We need the outboard half of a small gearbox for a toy-sized drive wheel. Datum: output axis on the joint plane, x toward the motor, depth measured outboard.

- An acetal output shaft, 5.42 mm at depth 9.4 and thickening inward at 0.6 degrees a side, runs in this half. The wheel loads it with 4 N at depth 29.
- A loose gear on that shaft, 18.8 mm across, has its back at depth 1.0.
- A 2 mm steel pin at x = 11.4 ends at depth 8.3 and must not turn. A gear on it, 14.7 mm across, has its back at depth 4.5.
- A motor, 20 mm round and 15 over its flats, lies half in this part. Its face is at x = 25.5, with a 6 mm nose. Its pinion is 5.8 mm across from x = 15.4 to 20.4, with a 4.4 mm hub on to x = 22.4. A strap 1.2 thick, with a 4.5 x 5.2 window, pulls it home with 3 N on this side.
- Two M3 screws at (20, ±8.75) clamp the gearbox between plates that touch at depth 9.4. A deck lies 11.5 from the axis.

The cover will follow your joint. Greased, indoors, 40,000 a year.

Bearing, pin seat, motor cradle and strap hook all belong in one piece, so it is moulded in ABS, with 1.4 mm walls round the gears and 0.6 degrees of draft.

The output bore runs from the outer face up a boss to depth 1.1, which gives 8.3 mm of bearing and 0.1 mm of end play under the gear. It tapers with the shaft, so the 0.2 mm running play stays even. The pin's boss stops at depth 4.6. Its blind hole is 1.97 mm, which grips the 2 mm pin, and has a lead-in. The grip keeps the ABS there stretched by 1.5%, so the grease must be one that its maker clears for ABS, or the boss may crack.

The cradle leaves 0.1 mm round the motor. Two small ribs stand 0.05 mm into the flat's place, so the motor can't rattle. A lug at x = 30 hooks the strap's window, and an opening through the wall beneath forms its lip without a slide.

Four 1.6 mm pegs locate the cover. Two pilot holes take 2 mm thread-forming screws through it. Bosses round the M3 holes carry the clamping from face to face. A small tab with a hole stands on the nose.

CAD program (CadQuery, mm):

```python
"""Case base. The outboard half, with the long bearing of the output shaft, the boss of the gear pin and four pegs.

The joint is on z = 0 and the part's z is the depth, outboard. Only CROWN_Z, SECOND_Z, CASE_SCREW_SEAT (the screw heads' seat in the cover) and the z of journal() count inboard.
"""

import math
import cadquery as cq

DRAFT = 0.6
SLOPE = math.tan(math.radians(DRAFT))
BOTH = (1, -1)
CASE_NOSE, CASE_END, CASE_WIDTH, CASE_HALF, CASE_CORNER, CASE_EDGE = -11.4, 25.5, 23, 9.4, 4.5, 0.5
CASE_WALL = 1.4
CASE_FLOOR = CASE_HALF - CASE_WALL
TAB_TIP, TAB_WIDTH, TAB_HALF, TAB_HOLE_X, TAB_HOLE_D = -16.2, 5.2, 1.3, -13.6, 2.6
CRADLE_END, CRADLE_D, CRADLE_HALF, CRADLE_PLAY = 37.5, 22.6, 8.6, 0.1
CRADLE_RIB_Y, CRADLE_PINCH = 4.5, 0.05  # two ribs in each half bear on the motor's flats
LUG_X, LUG_LENGTH, LUG_WIDTH, LUG_LIP, LUG_LIP_THICK = 30, 3, 4.6, 0.8, 0.9
MOUNT_X, MOUNT_PITCH, MOUNT_HOLE, MOUNT_BOSS = 20, 17.5, 3.15, 5.2
CASE_SCREW_X, CASE_SCREW_PITCH, CASE_SCREW_BOSS = 22.4, 10.4, 5.2
CASE_SCREW_LENGTH = 12
CASE_SCREW_PILOT = 1.6
CASE_SCREW_SEAT = 8
MOUNTS = [(MOUNT_X, s * MOUNT_PITCH / 2) for s in BOTH]
CASE_SCREWS = [(CASE_SCREW_X, s * CASE_SCREW_PITCH / 2) for s in BOTH]
PEGS = [(x, s * y) for x, y in ((-8.4, 8.5), (7, 9.6)) for s in BOTH]
PEG_D = 1.6
PEG_LENGTH = 2
PEG_BOSS = 3.8
PIN_D = 2
PIN_BOSS = 6
PIN_FLOOR = 8.3
PIN_GRIP = 0.03
SHAFT_D = 5.4
SHAFT_BOSS = 7.6
WHEEL_SHOULDER = 10.4
RUNNING_PLAY, END_PLAY, LEAD_IN = 0.2, 0.1, 0.3
CRUSH_RIB_D = 0.6
PIN_X = 11.4
CROWN_Z = -4.5
SECOND_Z = -1
MOTOR_X = CASE_END
MOTOR_D = 20
MOTOR_FLATS = 15
NOSE_D = 6
STRAP_THICK = 1.2


def along_x(diameter, start, end):
    return cq.Workplane("YZ", origin=(start, 0, 0)).circle(diameter / 2).extrude(end - start)


def case_plan(inset=0):
    """The gearbox at its parting line."""
    return (
        cq.Sketch()
        .push([((CASE_NOSE + CASE_END) / 2, 0)])
        .rect(CASE_END - CASE_NOSE - 2 * inset, CASE_WIDTH - 2 * inset)
        .reset()
        .vertices("<X")
        .fillet(CASE_CORNER - inset)
        .reset()
    )


def cradle(diameter, half, start, end):
    """Half a flat-sided barrel along x, with drafted ends."""
    block = (
        cq.Workplane(origin=((start + end) / 2, 0, 0))
        .rect(end - start, diameter + 2)
        .extrude(half, taper=DRAFT)
    )
    return along_x(diameter, start - 1, end + 1).intersect(block)


def cored(diameter, small_end, large_end, x=0, y=0):
    """A drafted round along z, with that diameter at its small end."""
    length = abs(large_end - small_end)
    direction = cq.Vector(0, 0, 1 if large_end > small_end else -1)
    return cq.Solid.makeCone(
        diameter / 2, diameter / 2 + length * SLOPE, length, cq.Vector(x, y, small_end), direction
    )


def boss(x, y, diameter, top):
    """A post from inside the floor of a case half down to z = top."""
    return cored(diameter, top, CASE_FLOOR + CASE_WALL / 2, x, y)


def pin_hole(diameter, mouth, floor):
    """The blind hole for one end of the gear pin, with its lead-in."""
    r = diameter / 2
    return (
        cq.Workplane("XZ", origin=(PIN_X, 0, 0))
        .polyline([(0, mouth), (r + LEAD_IN, mouth), (r, mouth + LEAD_IN), (r, floor), (0, floor)])
        .close()
        .revolve(360, (0, 0, 0), (0, 1, 0))
    )


def journal(z):
    """The output shaft's diameter at z, counted inboard from the joint: it widens inward by its draft."""
    return SHAFT_D + 2 * (z + WHEEL_SHOULDER) * SLOPE


def case_room():
    """The hollow of a case half, around its bosses."""
    corners = (
        cq.Workplane()
        .pushPoints([(CASE_END, s * CASE_WIDTH / 2) for s in BOTH])
        .rect(2 * (CASE_END - CASE_SCREW_X) + 2, CASE_WIDTH - CASE_SCREW_PITCH)
        .extrude(CASE_FLOOR, taper=-DRAFT)
    )
    room = cq.Workplane().placeSketch(case_plan(CASE_WALL)).extrude(CASE_FLOOR, taper=DRAFT).cut(corners)
    for places, d in ((MOUNTS, MOUNT_BOSS), (CASE_SCREWS, CASE_SCREW_BOSS), (PEGS, PEG_BOSS)):
        for x, y in places:
            room = room.cut(boss(x, y, d, 0))
    return max(room.solids().vals(), key=lambda solid: solid.Volume())


def case_half():
    """What base and cover share: it lies on its parting face, open toward -z."""
    lip = CRADLE_HALF + STRAP_THICK + 0.2
    half = (
        cq.Workplane()
        .placeSketch(case_plan())
        .extrude(CASE_HALF, taper=DRAFT)
        .faces(">Z")
        .edges()
        .fillet(CASE_EDGE)
        .union(cradle(CRADLE_D, CRADLE_HALF, CASE_END - 1, CRADLE_END))
    )
    # nose tab
    tab = (
        cq.Workplane(origin=(CASE_NOSE, 0, 0))
        .rect(2 * (CASE_NOSE - TAB_TIP), TAB_WIDTH)
        .extrude(TAB_HALF)
        .edges("|Z")
        .fillet(1)
        .cut(cq.Workplane(origin=(TAB_HOLE_X, 0, 0)).circle(TAB_HOLE_D / 2).extrude(TAB_HALF))
    )
    half = half.union(tab).cut(case_room())
    # seats of the motor and of its nose: the can's face bears on the drafted wall, and the halves close on its nose and flats
    seat = MOTOR_X - MOTOR_FLATS / 2 * SLOPE
    half = half.cut(
        cradle(MOTOR_D + 2 * CRADLE_PLAY, MOTOR_FLATS / 2 + CRADLE_PLAY, seat, CRADLE_END + 2)
    ).cut(along_x(NOSE_D, MOTOR_X - 2, MOTOR_X + 2))
    rib = along_x(CRUSH_RIB_D, MOTOR_X + 1.5, CRADLE_END - 1.5)
    for s in BOTH:
        half = half.union(
            rib.translate((0, s * CRADLE_RIB_Y, MOTOR_FLATS / 2 - CRADLE_PINCH + CRUSH_RIB_D / 2))
        )
    # hook for the strap, over the window that forms its lip
    hook = (
        cq.Workplane("XZ")
        .polyline([
            (LUG_X, CRADLE_HALF), (LUG_X + LUG_LENGTH, CRADLE_HALF), (LUG_X + 0.8, lip + LUG_LIP_THICK),
            (LUG_X - LUG_LIP, lip + LUG_LIP_THICK), (LUG_X - LUG_LIP, lip), (LUG_X, lip),
        ])
        .close()
        .extrude(LUG_WIDTH / 2, both=True)
    )
    half = half.union(hook).cut(lug_window())
    for x, y in MOUNTS:
        half = half.cut(cored(MOUNT_HOLE, CASE_HALF, 0, x, y))
    return half


def lug_window():
    length = LUG_LIP + 0.3
    return cq.Workplane(origin=(LUG_X - length / 2, 0, 0)).box(
        length, LUG_WIDTH + 0.4, CRADLE_HALF + STRAP_THICK + 0.2, centered=(True, True, False)
    )


base = (
    case_half()
    .union(cq.Workplane(obj=boss(0, 0, SHAFT_BOSS, END_PLAY - SECOND_Z)))
    .union(cq.Workplane(obj=boss(PIN_X, 0, PIN_BOSS, END_PLAY - CROWN_Z)))
    .cut(cored(journal(-CASE_HALF) + RUNNING_PLAY, CASE_HALF, 0))
    .cut(pin_hole(PIN_D - PIN_GRIP, END_PLAY - CROWN_Z, PIN_FLOOR))
)
for x, y in CASE_SCREWS:
    base = base.cut(cored(CASE_SCREW_PILOT - 0.1, CASE_SCREW_LENGTH - CASE_SCREW_SEAT + 1.5, 0, x, y))
pegs = (
    cq.Workplane(origin=(0, 0, -PEG_LENGTH))
    .pushPoints(PEGS)
    .circle(PEG_D / 2)
    .extrude(PEG_LENGTH)
)
base = base.union(pegs).faces("<Z").edges().chamfer(LEAD_IN)

result = base
```
